This clear, single-use part holds the liquid and the growing pads of a 96-well cell culture plate. 20,000 are needed a year.

- Footprint 127.76 x 85.48 mm, corners R3.18; flange 6.10 mm high, total height 14.35 mm.
- Lid fits a top of 122.5 to 124.5 x 80.5 to 82.3 mm.
- 12 x 8 wells at 9 mm; first axis 14.38 mm from left, 11.24 mm from back.
- Pad on each axis: 5.7 mm across its foot, widening 1° a side, 1.5 mm thick.
- Hold 50 µl over the pad alone, then 200 µl in all.
- A tip (0.9 mm end, widening 0.115 mm per mm) drains the well without uncovering the pad. Slid upright down the wall, it stops 1.5 mm or more above the pad.
- Floor up to 1.4 mm thick, at least 1.5 mm above the bench.
- Flat foil seals each well, pressed on with 100 N.
- Stacks open, wells untouched.
- Used at 37 °C, never autoclaved.

Holding liquid over the pad while a tip drains the rest calls for a weir. A 3.6 mm ring around the pad keeps 55 µl above it, and a pit outside the ring takes the tip. The pit lies on the diagonal, because along a row it would cut into the next well.

The mouth is 7.6 mm wide, so an upright tip against it lands on the ring with 0.47 mm of its end, 2.1 mm above the pad.

Injection moulding in clear polystyrene makes rings, pits and 1 mm floors in one piece, with no joint to leak between wells. The main faces have 1° of draft and the pits 5°. The underside is hollow, with slots coring the thick places between wells.

Ten ribs stiffen the deck's margin against the palm. Eight have feet that stand on the outer rim of the plate below. Raised rims, 0.5 mm wide around the wells, give the foil one plane. The floors hang 2.45 mm above the bench.

The part in FreeCAD (millimetres):

```python
"""Plate. The origin is the middle of the footprint, on the bench; left is -x and back is +y."""

import math
import FreeCAD as App
import Part
from FreeCAD import Vector

LENGTH, WIDTH, HEIGHT = 127.76, 85.48, 14.35  # SBS plate, ANSI/SLAS 1 and 2
FLANGE_H, FLANGE_R = 6.1, 3.18  # medium flange, ANSI/SLAS 3
TOP_L, TOP_W, TOP_R = 123, 81, 2  # SBS top: takes an SBS lid
KEY_CUT = 6  # two cut corners key the end that the ports point to
WALL = 1.2
EDGE_R = 0.4
DRAFT = 1
SLOPE = math.tan(math.radians(DRAFT))
RIM_H, RIM_W = 0.4, 0.5  # rims stand above the deck and take the sealing foil
DECK_Z = HEIGHT - RIM_H
CEILING_Z = DECK_Z - WALL
COLUMNS, ROWS, PITCH = 12, 8, 9  # wells 96, ANSI/SLAS 4
LAST_X, LAST_Y = (COLUMNS - 1) * PITCH / 2, (ROWS - 1) * PITCH / 2
WELL_D = 7.6  # an upright tip that slides down the mouth lands on the ring
WELL_DEPTH, WELL_WALL, FLOOR_T = 10.9, 1, 1
FLOOR_Z = HEIGHT - WELL_DEPTH
PORT_W, PORT_OFFSET, PORT_ANGLE = 3.1, 5.1, 45
PORT_BLEND, LEAD_IN = 0.6, 0.5
PIT_DRAFT, PIT_WALL = 5, 0.6
PORT = Vector(
    PORT_OFFSET * math.cos(math.radians(PORT_ANGLE)),
    PORT_OFFSET * math.sin(math.radians(PORT_ANGLE)),
    0,
)
RING_BORE, RING_H = 5.7, 3.6  # bore at the floor
RING_DEPTH, RING_Z = WELL_DEPTH - RING_H, FLOOR_Z + RING_H
RING_MOUTH, PIT_MOUTH = RING_BORE + 2 * RING_H * SLOPE, PORT_W - 2 * RING_DEPTH * SLOPE
BLOCK_Z = RING_Z - WELL_WALL
POCKET_L, POCKET_W, POCKET_OFFSET = 4, 1, 7.8
RIB_X, RIB_Y = 4.5 * PITCH, 1.5 * PITCH
RIB_T, RIB_DRAFT = 0.9, 0.5  # thickness at the upper edge
FOOT_Z, FOOT_L = 2, 4.5  # above the bench, and in from the flange's outside
MARK_X, MARK_H, GATE_D, POINTER_R = -56.5, 0.3, 1.8, 1.2
GATE, POINTER = Vector(MARK_X, 0, DECK_Z), Vector(MARK_X, LAST_Y, DECK_Z)
WELLS = [
    Vector(column * PITCH - LAST_X, row * PITCH - LAST_Y, 0)
    for column in range(COLUMNS)
    for row in range(ROWS)
]
FOOTED_RIBS = [
    *[((x, way * WIDTH / 2), (x, way * LAST_Y)) for x in (-RIB_X, RIB_X) for way in (1, -1)],
    *[((way * LENGTH / 2, y), (way * LAST_X, y)) for y in (-RIB_Y, RIB_Y) for way in (1, -1)],
]
MIDDLE_RIBS = [((0, way * WIDTH / 2), (0, way * LAST_Y)) for way in (1, -1)]
DOWN = Vector(0, 0, -1)


def outline(arcs, z, inset=0):
    """A closed profile at height z, of tangent arcs and the lines between them.

    Each arc has a centre, a radius (negative where the profile is hollow),
    and the start and turn of its outward normal in degrees.
    """
    paths = []
    for centre, radius, start, turn in arcs:
        reach = radius - inset
        angles = [math.radians(start + part * turn) for part in (0, 0.5, 1)]
        paths.append([centre + Vector(reach * math.cos(a), reach * math.sin(a), z) for a in angles])
    edges = []
    for path, following in zip(paths, paths[1:] + paths[:1]):
        edges.append(Part.Arc(*path).toShape())
        if path[-1].distanceToPoint(following[0]) > 1e-6:
            edges.append(Part.LineSegment(path[-1], following[0]).toShape())
    return Part.Wire(edges)


def drafted(arcs, start_z, end_z, inset=0):
    """A solid that narrows by the draft from start_z to end_z."""
    end_inset = inset + abs(end_z - start_z) * SLOPE
    return Part.makeLoft([outline(arcs, start_z, inset), outline(arcs, end_z, end_inset)], True, True)


def rounded_rectangle(length, width, radius):
    """The corner arcs of a rounded rectangle."""
    x, y = length / 2 - radius, width / 2 - radius
    return [
        (Vector(x, y, 0), radius, 0, 90),
        (Vector(-x, y, 0), radius, 90, 90),
        (Vector(-x, -y, 0), radius, 180, 90),
        (Vector(x, -y, 0), radius, 270, 90),
    ]


def edges_at(shape, z):
    """The edges that lie at height z."""
    return [e for e in shape.Edges if abs(e.CenterOfMass.z - z) < 1e-3]


def at_wells(shape):
    """Copies of a shape at all wells, turned from +x to the ports' direction."""
    turned = shape.rotated(Vector(0, 0, 0), Vector(0, 0, 1), PORT_ANGLE)
    return [turned.translated(at) for at in WELLS]


def top_outline(z, inset=0):
    """The drafted wall above the flange at height z, inset from its outer face."""
    inset += (z - FLANGE_H) * SLOPE
    x, y = TOP_L / 2, TOP_W / 2
    key = KEY_CUT + TOP_R * math.tan(math.radians(22.5))
    arcs = [
        (Vector(x - key, TOP_R - y, 0), TOP_R, -90, 45),
        (Vector(x - TOP_R, key - y, 0), TOP_R, -45, 45),
        (Vector(x - TOP_R, y - key, 0), TOP_R, 0, 45),
        (Vector(x - key, y - TOP_R, 0), TOP_R, 45, 45),
        (Vector(TOP_R - x, y - TOP_R, 0), TOP_R, 90, 90),
        (Vector(TOP_R - x, TOP_R - y, 0), TOP_R, 180, 90),
    ]
    return outline(arcs, z, inset)


def rib(start, end, bottom_z, length=None):
    """A blade that hangs from the deck and runs from start toward end."""
    foot = Vector(*start, bottom_z)
    run = Vector(*end, bottom_z) - foot
    reach = length or run.Length
    run.normalize()
    side = run.cross(Vector(0, 0, 1))
    height = CEILING_Z - bottom_z
    head = foot + Vector(0, 0, height)
    low = side * (RIB_T / 2 - height * math.tan(math.radians(RIB_DRAFT)))
    high = side * (RIB_T / 2)
    profile = Part.makePolygon([foot - low, foot + low, head + high, head - high, foot - low])
    return Part.Face(profile).extrude(run * reach)


def underside():
    """The hollow under the deck, less the ribs and their feet."""
    ribs = [rib(*ends, BLOCK_Z) for ends in FOOTED_RIBS + MIDDLE_RIBS]
    feet = [rib(*ends, FOOT_Z, FOOT_L) for ends in FOOTED_RIBS]
    lower_z = FLANGE_H - WALL
    lower = drafted(rounded_rectangle(LENGTH - 2 * WALL, WIDTH - 2 * WALL, FLANGE_R - WALL), 0, lower_z)
    lower = lower.makeFillet(EDGE_R, edges_at(lower, lower_z))
    upper = Part.makeLoft([top_outline(lower_z, WALL), top_outline(CEILING_Z, WALL)], True, True)
    upper = upper.makeFillet(EDGE_R, edges_at(upper, CEILING_Z))
    return lower.fuse(upper).removeSplitter().cut(ribs).cut(feet).removeSplitter()


def well_block():
    """The joined walls of all wells and ports, from the deck down to the rings."""
    well_r, port_r = WELL_D / 2 + WELL_WALL, PORT_W / 2 + WELL_WALL
    bottom = [at for at in WELLS if at.y == -LAST_Y]
    right = [at for at in WELLS if at.x == LAST_X]
    top = [at for at in WELLS if at.y == LAST_Y][::-1]
    left = [at for at in WELLS if at.x == -LAST_X][::-1]

    # walls around the outside, counterclockwise
    rounds = [(at, well_r) for at in bottom[:-1]]
    for at in right:
        rounds += [(at, well_r), (at + PORT, port_r)]
    rounds.append((top[0], well_r))
    for at in top[1:]:
        rounds += [(at + PORT, port_r), (at, well_r)]
    rounds += [(at, well_r) for at in left[1:-1]]

    # blends between neighbouring walls
    blends = []
    for (at, radius), (to, to_radius) in zip(rounds, rounds[1:] + rounds[:1]):
        near, far, run = radius + WELL_WALL, to_radius + WELL_WALL, to - at
        lean = math.acos((near**2 + run.Length**2 - far**2) / (2 * near * run.Length))
        angle = math.atan2(run.y, run.x) - lean
        centre = at + Vector(near * math.cos(angle), near * math.sin(angle), 0)
        arrive = math.atan2(centre.y - to.y, centre.x - to.x)
        blends.append((centre, math.degrees(angle), math.degrees(arrive)))

    arcs = []
    for (at, radius), before, after in zip(rounds, blends[-1:] + blends[:-1], blends):
        start = before[2]
        centre, leave, arrive = after
        arcs.append((at, radius, start, (leave - start) % 360))
        arcs.append((centre, -WELL_WALL, leave, -((leave - arrive) % 360)))
    block = drafted(arcs, CEILING_Z, BLOCK_Z)

    end_r = POCKET_W / 2
    end_y = POCKET_L / 2 - end_r
    slot = [
        (Vector(POCKET_OFFSET, end_y, 0), end_r, 0, 180),
        (Vector(POCKET_OFFSET, -end_y, 0), end_r, 180, 180),
    ]
    pocket = drafted(slot, BLOCK_Z, CEILING_Z, -(CEILING_Z - BLOCK_Z) * SLOPE)
    pocket = pocket.rotated(Vector(0, 0, 0), Vector(0, 0, 1), PORT_ANGLE)
    return block.cut([pocket.translated(at) for at in WELLS if at.x < LAST_X and at.y < LAST_Y])


def ring_and_pit(depth, ring_wall=0, pit_wall=0):
    """The seeding chamber and the port's pit, from the ring's top down; with walls, their outside."""
    ring_r, pit_r = RING_MOUTH / 2 + ring_wall, PIT_MOUTH / 2 + pit_wall
    pit_end_r = pit_r - depth * math.tan(math.radians(PIT_DRAFT))
    ring = Part.makeCone(ring_r - depth * SLOPE, ring_r, depth, Vector(0, 0, RING_Z - depth))
    pit = Part.makeCone(pit_r, pit_end_r, depth, Vector(PORT_OFFSET, 0, RING_Z), DOWN)
    return ring.fuse(pit).removeSplitter()


def well_room():
    """One pool above the seeding ring; below its sharp rim, the weir parts the chamber from the port."""
    below = ring_and_pit(RING_H)
    blend_y, blend_reach = PORT_W / 2 + PORT_BLEND, WELL_D / 2 + PORT_BLEND
    blend_x = math.sqrt(blend_reach**2 - blend_y**2)
    lean = math.degrees(math.asin(blend_y / blend_reach))
    mouth = [
        (Vector(PORT_OFFSET, 0, 0), PORT_W / 2, -90, 180),
        (Vector(blend_x, blend_y, 0), -PORT_BLEND, 90, lean - 90),
        (Vector(0, 0, 0), WELL_D / 2, lean, 360 - 2 * lean),
        (Vector(blend_x, -blend_y, 0), -PORT_BLEND, -lean, lean - 90),
    ]
    pool = drafted(mouth, HEIGHT, RING_Z)
    lead_r = PORT_W / 2 + LEAD_IN
    lead = Part.makeCone(lead_r, 0, lead_r, Vector(PORT_OFFSET, 0, HEIGHT), DOWN)
    return pool.fuse(lead).fuse(below).removeSplitter()


hollow, block, room = underside(), well_block(), well_room()
cup = ring_and_pit(RING_H + FLOOR_T, WELL_WALL, PIT_WALL)

# flange
flange = drafted(rounded_rectangle(LENGTH, WIDTH, FLANGE_R), 0, FLANGE_H)
flange = flange.makeFillet(EDGE_R, edges_at(flange, FLANGE_H))

# wall and sunken deck
wall = Part.makeLoft([top_outline(FLANGE_H), top_outline(HEIGHT)], True, True)
wall = wall.makeFillet(EDGE_R, edges_at(wall, HEIGHT))
plate = flange.fuse(wall).removeSplitter()
ledge = [
    e
    for e in edges_at(plate, FLANGE_H)
    if abs(e.CenterOfMass.x) < TOP_L / 2 + 0.01 and abs(e.CenterOfMass.y) < TOP_W / 2 + 0.01
]
plate = plate.makeFillet(EDGE_R, ledge)
plate = plate.cut(Part.Face(top_outline(HEIGHT, WALL)).extrude(Vector(0, 0, -RIM_H)))
plate = plate.cut(hollow)
plate = plate.fuse(block).removeSplitter()

# marks
gate = Part.makeCylinder(GATE_D / 2, MARK_H, GATE)
corners = [
    POINTER + Vector(POINTER_R * math.cos(math.radians(a)), POINTER_R * math.sin(math.radians(a)), 0)
    for a in (0, 120, 240)
]
pointer = Part.Face(Part.makePolygon(corners + corners[:1])).extrude(Vector(0, 0, MARK_H))

# rims
well_rim = Part.makeCylinder(WELL_D / 2 + RIM_W, RIM_H, Vector(0, 0, DECK_Z))
port_rim = Part.makeCylinder(PORT_W / 2 + LEAD_IN + RIM_W, RIM_H, Vector(PORT_OFFSET, 0, HEIGHT), DOWN)
rim = well_rim.fuse(port_rim).removeSplitter()

plate = plate.multiFuse([gate, pointer] + at_wells(rim) + at_wells(cup)).removeSplitter()
plate = plate.cut(at_wells(room))

result = plate.removeSplitter()
Part.show(result)
```
